Halfway down each upper arm is a joint where the arm twists by 170 degrees either way. Sixteen countersunk screws sit round its lower half in a groove, and they need hiding. The arm there is 96 mm across. The groove is 93 mm in diameter and 9 mm wide, and it is open toward the joint, where the upper half turns past at a distance of 0.5 mm. The screw heads lie 0.2 mm below the groove's floor.

Whatever covers them must go on after the joint is closed, hold without tools or glue, lie flush with the arm and come off for service. It carries no load. Two a robot, 120 a year.

With the joint closed nothing can be slid on from the end, so it has to be a split band that opens and springs round the arm.

The band is 1.5 mm thick, the depth of the groove, and 8.8 mm wide, which leaves 0.1 mm on each side and, while it stays in the middle, 0.6 to the turning half. It is made with a 92.7 mm bore, 0.3 under the seat, so it lies close and comes out flush at 96 mm. The slit is 0.6 mm as made and about 1.5 once seated.

By its own spring the band wouldn't hold. With PA12's 1700 MPa its stiffness is 1700 × 8.8 × 1.5³/12 = 4200 N mm², so springing from a mean radius of 47.1 mm to 47.25 takes a moment of only 0.28 N mm. It then presses on its seat with 2π × 0.28/47 = 0.04 N in all, and friction holds about 0.01 N, while the band weighs 0.04 N: on a raised arm it would slide against the turning half and rub. So it has four pegs on its inside, 1 mm high, in the middle of its width: two 11.3° to either side of the point opposite the slit, and two 10.7° to either side of the slit as made, which all come to 11.25° once seated, as each end then draws back by almost 0.5 mm. They reach 0.8 mm into the 2 mm sockets of the M3 screws. Along the arm they are 1.6 mm long and let the band move only 0.2 mm, or almost 0.3 if the sockets' corners point that way, so at least 0.3 stays free before the turning half. Round the arm they are 1 mm wide, which leaves them 0.4 mm to either side: sintering keeps the 130 mm between the two pegs of each half to about 0.3 %, or 0.4 mm, and round pegs of 1.6 mm would have only 0.2. The ends are pressed in last, with the thumbs; for service a small screwdriver in the slit lifts them out.

To pass over the arm, its mouth must open to 93 mm. The band then bends from a radius of about 47 mm to about 64, a strain of 0.75 × (1/47 − 1/64) = 0.4 % on average. PA12 bears that many times over. It is sintered from powder, smoothed and painted.

CAD program (CadQuery, mm):

```python
"""Upper ring. The split blue band that springs into its groove and hides the screws of a twist joint."""

import cadquery as cq

RING, RING_THICK, RING_GRIP, JOINT_GAP = 9, 1.5, 0.3, 0.5
PEG, PEG_HIGH = (1.6, 1), 1  # along the arm and round it; they catch in the sockets of the screws

tube = 96
hub_screws = 16  # the radial screws pass between those of the output

bore, first = (tube - RING_GRIP) / 2 - RING_THICK, 180 / hub_screws
closed = (tube - RING_THICK) / (tube - RING_GRIP - RING_THICK)  # as made, the band lies closer round than on its seat

ring = (
    cq.Workplane("XY", origin=(0, 0, 0.1))
    .circle((tube - RING_GRIP) / 2)
    .circle(bore)
    .extrude(RING - 0.2)
    .cut(cq.Workplane("XY").box(0.6, tube, RING, centered=(True, False, False)))
)

peg = (
    cq.Workplane("YZ", origin=(bore - PEG_HIGH, 0, RING / 2))
    .slot2D(*PEG, angle=90)
    .extrude(PEG_HIGH + RING_THICK / 2)
)
for angle in (first, 180 - first, first - 180, -first):  # of the screws beside the slit and opposite it, from the point opposite
    ring = ring.union(peg.rotate((0, 0, 0), (0, 0, 1), angle * closed - 90))

result = ring
```
